The frame of a diesel generator set has two steel side channels, and M16 foundation bolts hold it down through their lower flanges; this part reinforces the flange round one bolt. From the back of the channel's web, the web is 12 mm thick, the flange is 95 wide and 12 thick, and its 18 mm bolt hole lies at 58. A short circuit in the alternator tips the frame with an estimated 22 kN m; the bolt rows are 1,256 apart, so if two bolts take one side, each pulls 22 / 1.256 / 2 = 8.8 kN. The set stands in a plant room, and its eight bolts make 1,600 pieces a year.

The bolt's head would press on a narrow ring of a 12 mm flange, so the job is to thicken the flange just there. A flat plate of S235 does it: it welds to the channel, and a laser cuts outline and hole in one go, so that even 1,600 a year need no die.

I make it 8 thick. Welded on three sides, it gives 20 mm under the head, which bends about (20 / 12)³ = 4.6 times less than 12 mm would.

The flange offers 83 mm between the web's face and its edge. A square of 70, centred on the bolt, stays 11 clear of the web, where the weld needs room, and 2 inside the edge, so nothing stands out of the frame. Those 2 are too narrow for a fillet weld, so that side is left unwelded and closed with sealant. The hole is 18, the same as in the flange, and the corners have a radius of 3.

The 11 mm strip beside the web stays 12 thick, and there the bolt's pull bends the flange hardest, with a lever of 58 - 12 = 46. Over a width of about 70 + 2 × 11 = 92 that makes 8,800 × 46 / (92 × 12² / 6) = 183 MPa, and the channel's S235 yields at 235, so it holds. With this strip counted, the flange gives only about 46³ / (46³ - 35³ + 35³ / 4.6) = 1.5 times less at the bolt than a bare one.

CAD program (CadQuery, mm):

```python
"""Anchor pad. The origin is the centre of the bolt hole, on the upper face of the lower flange."""

import cadquery as cq

RIB_T = 8
PAD = 70
PAD_HOLE = 18

thickness = RIB_T

result = (
    cq.Workplane("XY")
    .rect(PAD, PAD)
    .extrude(thickness)
    .edges("|Z")
    .fillet(3)
    .faces(">Z")
    .workplane(origin=(0, 0, 0))
    .hole(PAD_HOLE)
)
```
